Round shape key on a toddler toy, pressed with one finger and lit from behind.

- Datum: z forward from the key's seat, on the key's axis (mm).
- Collar: bore 17.9 across at the seat, narrowing forward by 0.6° a side. At its bottom a slot 1.8 wide runs 3.8 forward from the seat.
- Chest surface: about 12.2 ahead of the seat, sloping off to one side. The key should stand about 2 proud of it.
- Behind: a rubber dome whose free top is at z −7.7, and a circuit board at z −12.5.
- A lamp on the board stands 4.8 left of the axis and 4.8 below it, seen from the front.
- Stroke 1.5. The dome closes the contact and returns the key, but must not carry a child's 90 N push.
- The key may never come out forwards.
- 100,000 a year.

Light has to pass, so the key is tinted polycarbonate, injection moulded as a hollow cap with a 1.4 side wall and a 1.7 front. Twelve low dots on the face scatter the lamp's light.

The cap is 17.4 across and tapers with its bore, which leaves 0.25 a side. A flange 19.4 across stops it from coming out. A round key would turn and its sloping face would no longer match the chest, so a spline 1.4 wide runs in the collar's slot.

Two separate paths go back to the board. A central post ends at z −8.0 and presses the dome 0.3 at rest, so the key doesn't rattle. Two feet end at z −11 and meet the board after exactly 1.5. They take the 90 N at about 11 MPa on their tips, and the dome is spared.

The gate is on the flange, which the chest hides.

CAD program (build123d, mm):

```python
"""Circle key."""

import math
from functools import cache
from build123d import *

FRONT, REAR = -1, 1  # sides of the seam, along y
LEFT, RIGHT = 1, -1  # the robot's own, along x
UP = (Align.CENTER, Align.CENTER, Align.MIN)
DRAFT = 0.6
PLAY = 0.25  # a side, between pieces that move
LIP = 2
REACH = 45  # how far the cuts for the shoulder flats run to front and back
HEAD = [(0, 287.5), (21, 285.5), (36, 280.5), (45.5, 273), (51, 263), (56, 243.5), (59, 225), (57.5, 214), (50.5, 206.5), (36, 198.5), (19, 190.5), (0, 187)]
TORSO = [(0, 232), (13, 229), (24, 221), (33, 208), (38, 198), (47.5, 177), (53, 156), (56, 132), (58.5, 110), (55.5, 96.5), (47, 87.5), (33, 83), (0, 81.5)]
HEAD_CROWN, TORSO_CROWN = 240, 128
HEAD_DEPTH = {FRONT: (35, 0, 2.8, 2.9), REAR: (35, 0, 3.2, 2.9)}
TORSO_DEPTH = {FRONT: (40, 0.11, 3, 2.3), REAR: (37, 0.08, 3.4, 2.3)}
KEY_PITCH, OVAL_Z, SHAPE_Z = 29, 138.3, 117.2
LOW_SEAT, HIGH_SEAT = -26.5, -20
KEYS = {
    "Letters key": (-KEY_PITCH, OVAL_Z, LOW_SEAT, 2.2, 90),
    "Numbers key": (0, OVAL_Z, LOW_SEAT, 2.2, 90),
    "Music key": (KEY_PITCH, OVAL_Z, LOW_SEAT, 2.2, 90),
    "Triangle key": (-KEY_PITCH, SHAPE_Z, LOW_SEAT, 2.2, 90),
    "Square key": (0, SHAPE_Z, LOW_SEAT, 2.2, 90),
    "Circle key": (KEY_PITCH, SHAPE_Z, LOW_SEAT, 2.2, 60),
    "Round key": (-31, 173.5, HIGH_SEAT, 3, 26),
    "Quiz key": (36, 160.3, HIGH_SEAT, 2.2, 60),
}
OVAL, SQUARE, ROUND_KEYS = (21.6, 14.6), 16.8, {"Circle key": 17.4, "Round key": 15.8, "Quiz key": 13.4}
TRIANGLE = [(-11.5, -9), (11.5, -9), (0, 9.5)]
KEY_WALL, KEY_FLANGE, KEY_FLANGE_T, KEY_POST, KEY_EDGE, KEY_TRAVEL = 1.4, 1, 1.5, 3.4, 0.9, 1.5
KEY_FOOT, KEY_SPLINE = (3.2, 1.8), (1.4, 3.5)
PIP_PITCH, PIP_R, PIP_H = 3.4, 1.1, 0.3  # the dots that scatter the light of the shape keys
MAIN_Y = -14  # front face of the circuit board, on the robot's y axis, which runs to the rear
DOME_H = 4.8
DOME_PRELOAD = 0.3
SHOULDER = (52.2, 183)
SHOULDER_TILT = 24
BALL_FLAT = 9.3


def loop(points):
    return Wire([Edge.make_spline(points, periodic=True, parameters=list(range(len(points) + 1)))])


def contour(half, inset=0, count=48, first=5):
    """Even points round a symmetric outline, moved inward by inset."""
    curve = Edge.make_spline([Vector(x, z) for x, z in half] + [Vector(-x, z) for x, z in half[-2:0:-1]], periodic=True)
    return [curve @ t + (curve % t).cross(Vector(0, 0, 1)) * inset for t in ((first + k) % count / count for k in range(count))]


def pillow(half, crown, side, depth, lean, face, edge, inset, past):
    """Half of a cushion shape: its outline shrinks toward the crown as it rises from the seam, or from past it."""
    rim = contour(half, inset)
    heights = (0, 0.15, 0.3, 0.45, 0.6, 0.72, 0.82, 0.9, 0.95, 0.98, 0.995, 0.9995)
    across, high = 50, 35
    profile = Edge.make_spline([Vector(across * (1 - 0.02 * h) * (1 - h**edge) ** (1 / face), high * h) for h in heights] + [Vector(1.5, high)])
    sections = []
    for k in range(18):
        s, h = (profile @ (k / 17)).X / across, (profile @ (k / 17)).Y / high
        sections.append(loop([Vector(p.X * s, side * (h * (depth - inset + past - lean * (p.Y - crown) * s) - past), crown + (p.Y - crown) * s) for p in rim]))
    return Solid.make_loft(sections)


def axis_frame(at, tilt, side):
    """z along an axis that rises outward from (x, z) in the seam, x downward; the right side is the left turned round."""
    return Rot(0, 0, 90 - 90 * side) * Pos(at[0], 0, at[1]) * Rot(0, 90 - tilt, 0)


def shoulder_frame(side):
    return axis_frame(SHOULDER, SHOULDER_TILT, side)


def side_flat(frame, at, width):
    """What lies outside a flat on the side of the body, with draft toward front and back."""
    rise = REACH * math.tan(math.radians(DRAFT))
    corners = [(0, at), (REACH, at - rise), (REACH, at + 20), (-REACH, at + 20), (-REACH, at - rise)]
    return Solid.extrude(Face(Wire.make_polygon([(-width / 2, y, z) for y, z in corners])), (width, 0, 0)).moved(frame)


@cache
def head(side, inset=0, past=0):
    return pillow(HEAD, HEAD_CROWN, side, *HEAD_DEPTH[side], inset, past)


@cache
def torso(side, inset=0, past=0):
    return pillow(TORSO, TORSO_CROWN, side, *TORSO_DEPTH[side], inset, past)


@cache
def hull(side, inset=0):
    """Head and torso as one, with the flats for the shoulder balls."""
    past = inset / 2 + (LIP if side == FRONT else 0)
    flats = [side_flat(shoulder_frame(s), -BALL_FLAT - PLAY - inset, 90) for s in (LEFT, RIGHT)]
    return head(side, inset, past).fuse(torso(side, inset, past).cut(*flats))


def surface(solid, x, z, side):
    """Point and normal where a line along y first meets the solid from that side."""
    return max(solid.find_intersection_points(Axis((x, 0, z), (0, 1, 0))), key=lambda hit: side * hit[0].Y)


def key_outline(name):
    with BuildSketch() as outline:
        if name == "Triangle key":
            Polygon(*TRIANGLE, align=None)
            fillet(outline.vertices(), 2.3)
        elif name == "Square key":
            RectangleRounded(SQUARE, SQUARE, 2.3)
        elif KEYS[name][1] == OVAL_Z:
            SlotOverall(*OVAL)
        else:
            Circle(ROUND_KEYS[name] / 2)
    return outline.sketch


def dome_ball(plane, r):
    """A sphere that touches the plane from below, with its poles well away."""
    return Solid.make_sphere(r).moved(Location(plane) * Pos(0, 0, -r) * Rot(90, 0, 0) * Rot(0, 0, -90))


def capped(outline, face, dome, post_end=None, flange_to=(-20, 20)):
    """A hollow cap under a domed face, with a flange below z = 0 between two values of x, and a post down to post_end."""
    high = face.origin.Z + 8
    with BuildPart() as room:
        with BuildSketch(Plane.XY.offset(-KEY_FLANGE_T - 0.5)):
            add(outline)
            offset(amount=-KEY_WALL)
        extrude(amount=high, taper=DRAFT)
        add(dome_ball(face.offset(-1.7), dome - 1.7), mode=Mode.INTERSECT)
        if post_end is not None:
            with Locations((0, 0, -KEY_FLANGE_T - 1)):
                Cone(KEY_POST / 2, KEY_POST / 2 + 0.25, high + 1, align=UP, mode=Mode.SUBTRACT)
    with BuildPart() as cap:
        with BuildSketch():
            add(outline)
        extrude(amount=high, taper=DRAFT)
        add(dome_ball(face, dome), mode=Mode.INTERSECT)
        fillet(cap.faces().filter_by(GeomType.SPHERE).edges(), KEY_EDGE)
        with BuildSketch():  # flange
            add(outline)
            offset(amount=KEY_FLANGE)
            with Locations((flange_to[0], 0)):
                Rectangle(flange_to[1] - flange_to[0], 40, align=(Align.MIN, Align.CENTER), mode=Mode.INTERSECT)
            add(outline)
        extrude(amount=-KEY_FLANGE_T)
        add(room.part, mode=Mode.SUBTRACT)
        if post_end is not None:
            with Locations((0, 0, post_end)):
                Cone(KEY_POST / 2 - 0.2, KEY_POST / 2 - 0.1, 0.5 - post_end, align=UP)
    return cap.part


def chest_plane(x, z, seat, proud):
    """The plane parallel to the chest there and proud of it, in the frame of what sits on that seat."""
    point, normal = surface(hull(FRONT), x, z, FRONT)
    return Plane((0, 0, seat - point.Y + proud), x_dir=(-normal.Y, 0, -normal.X), z_dir=(normal.X, normal.Z, -normal.Y))


def key_feet(name):
    """Under the top and the bottom of its rim, from the key's middle."""
    box, (x, _, seat, *_) = key_outline(name).bounding_box(), KEYS[name]
    inward = 0 if seat == LOW_SEAT else -math.copysign(0.7, x)
    return [(inward, box.min.Y + 0.1), (inward, box.max.Y - 0.1)]


def key_pips(name):
    """A square grid of dots, clear of the key's edge."""
    face = key_outline(name).face()
    grid = [Vector((i - 1.5) * PIP_PITCH, (j - 1.5) * PIP_PITCH) for i in range(4) for j in range(4)]
    return [(p.X, p.Y) for p in grid if face.is_inside(p) and face.outer_wire().distance_to(p) > KEY_EDGE + PIP_R]


name = "Circle key"

x, z, seat, proud, dome = KEYS[name]
flange_to = (-20, 20) if seat == LOW_SEAT else (-20, 1) if x > 0 else (-1, 20)  # the upper keys lie close to the torso's side
with BuildPart() as cap:
    add(capped(key_outline(name), chest_plane(x, z, seat, proud), dome, seat - MAIN_Y + DOME_H - DOME_PRELOAD, flange_to))
    with BuildSketch(Plane.XY.offset(-1)):  # two feet meet the board at the end of the stroke
        with Locations(*key_feet(name)):
            SlotOverall(*KEY_FOOT)
    extrude(amount=seat - MAIN_Y + KEY_TRAVEL + 1, taper=DRAFT)
    if z == SHAPE_Z:
        centre = chest_plane(x, z, seat, proud).offset(-dome).origin
        with Locations(*[(u, v, centre.Z + math.sqrt((dome + PIP_H - PIP_R) ** 2 - (u - centre.X) ** 2 - (v - centre.Y) ** 2)) for u, v in key_pips(name)]):
            Sphere(PIP_R, rotation=(90, 0, 0))
    if name in ROUND_KEYS:
        with Locations((0, -ROUND_KEYS[name] / 2, -0.5)):
            Box(KEY_SPLINE[0], 1.8, KEY_SPLINE[1] + 0.5, align=UP)

result = cap.part
```
